One handle of a hand press is a pair of steel walls; this is the front one. Datum: main pivot axis and the handle's mid-plane; x along the handle, y outward, z to the front.

- Pins, 4.9 mm: main pivot (0, 0) and nose (−9.45, 13.95).
- Two spacer pins join the walls, at (32.3, 17.3) and (90, 12). They have 2.9 mm tenons, to be peened over, and shoulders at z 3.5.
- Near the pivot and nose, moving parts leave room only up to z 4.2.
- A plastic grip slides on from the free end. Its pocket spans y 7 to 17, widens outward from x 100 to y 17.5 at x 56 and y 26 at x 38, and ends at x 137.5. Its inner side has a notch from x 48.1 to 57.5 for a snap.
- Load on the pair: 235 N from the hand at x 116, 2.5 kN at the nose. Shut on its stop, the tool must also bear 400 N from the hand, which puts 4.3 kN on the nose.
- 20,000 a year.

The wall cannot be flat. The spacers hold it at z 3.5, and with any useful thickness it would then hit the moving parts at z 4.2. So it is 2 mm C45 with a 1.5 mm step: it lies at z 2 to 4 round pivot and nose, and at 3.5 to 5.5 under the grip. The bends have a 3 mm inside radius and lie clear of the holes.

Under the grip the wall is about 10 mm deep. At x 57 each wall carries about 7 N·m, or some 190 MPa, in the pressing stroke. With 400 N on the shut tool it is about 12 N·m, or some 330 MPa, which C45 bears: hardened and tempered, it yields at 490 MPa or more. Toward the head the wall deepens. The nose is rounded about its pin and leaves at least 2.9 mm of steel round the hole.

A barb on the inner edge has a ramp toward the free end, so the grip rides over it, and a square face that holds the grip on.

It is blanked, stepped and pierced in a press. The two pivot holes are shaved to 5 mm, and the wall is then hardened.

CAD program (CadQuery, mm):

```python
"""Front drive wall."""

from math import asin, cos, hypot, radians, sin, tan
import cadquery as cq

WALL_T = 2
SPAN, PIVOT_Y = 25, 11.3  # between the nose pins of the two handles as drawn; main pivot behind their line
BIG_HOLE = 5
SPLAY = radians(8)
NOSE_PIN = (-PIVOT_Y * cos(SPLAY) + SPAN / 2 * sin(SPLAY), PIVOT_Y * sin(SPLAY) + SPAN / 2 * cos(SPLAY))
NOSE_GAP, WALL_GAP = 4, 7  # between a handle's walls
STEP_AT, STEP_RUN, STEP_ANGLE, STEP_R = 16.5, 3.2, 20, 3
EAR_R = 5.4
WALL_IN, WALL_OUT, WALL_END = 7, 17, 128  # the stretch under the grip
BARB_X0, BARB_X1, BARB_Y = 48.2, 57, 5.1
WALL_OUTLINE = [(-EAR_R, -EAR_R, EAR_R), (3, -EAR_R, EAR_R), (11, WALL_IN, 17), (BARB_X0, WALL_IN, 0.5), (BARB_X0, BARB_Y, 0.5),
                (BARB_X1 - 2.5, BARB_Y, 1), (BARB_X1, WALL_IN, 1), (WALL_END, WALL_IN, 2), (WALL_END, WALL_OUT - 1, 3),
                (100, WALL_OUT, 10), (54, WALL_OUT + 0.4, 20), (37, 24, 10), (14, 24, 60), (-3.5, 22.8, 3), (-6.3, 19.8, 2),
                (-15.2, 19.8, 5.7), (-15.2, 9.3, 4.6), (-EAR_R, 7.8, 3)]
RACK_PIN, HOUSING_PIN = (32.3, 17.3), (90, 12)
TENON_D = 3


def outline(corners):
    """A polygon with rounded corners."""
    points = [c[:2] for c in corners]
    sketch = cq.Sketch().polygon(points + points[:1])
    for x, y, *radius in corners:
        if radius:
            sketch = sketch.reset().vertices(cq.selectors.NearestToPointSelector((x, y, 0))).fillet(radius[0])
    return sketch.reset()


def joggle(x0, x1, x2, x3, low, high):
    """Section of a sheet whose underside runs at low from x0 to x1, and at high from x2 to x3."""
    lead = WALL_T * tan(asin((high - low) / hypot(x2 - x1, high - low)) / 2)
    first, second = (STEP_R + WALL_T, STEP_R) if high > low else (STEP_R, STEP_R + WALL_T)
    return outline([(x0, low), (x1, low, first), (x2, high, second), (x3, high),
                    (x3, high + WALL_T), (x2 - lead, high + WALL_T, first), (x1 - lead, low + WALL_T, second), (x0, low + WALL_T)])


def wall_form():
    """The pressed sheet that a handle wall is trimmed from."""
    section = joggle(-40, STEP_AT + 0.4, STEP_AT + 0.4 + STEP_RUN, 160, NOSE_GAP / 2, WALL_GAP / 2)
    return (
        cq.Workplane("XZ")
        .placeSketch(section)
        .extrude(70, both=True)
        .rotate((0, 0, 0), (0, 0, 1), STEP_ANGLE)
    )


WALL_HOLES = [((0, 0), BIG_HOLE), (NOSE_PIN, BIG_HOLE), (RACK_PIN, TENON_D), (HOUSING_PIN, TENON_D)]


def handle_wall():
    blank = cq.Workplane("XY").placeSketch(outline(WALL_OUTLINE)).extrude(10)
    wall = wall_form().intersect(blank)
    for centre, d in WALL_HOLES:
        wall = wall.cut(cq.Workplane("XY").center(*centre).circle(d / 2).extrude(10))
    return wall


result = handle_wall()
```
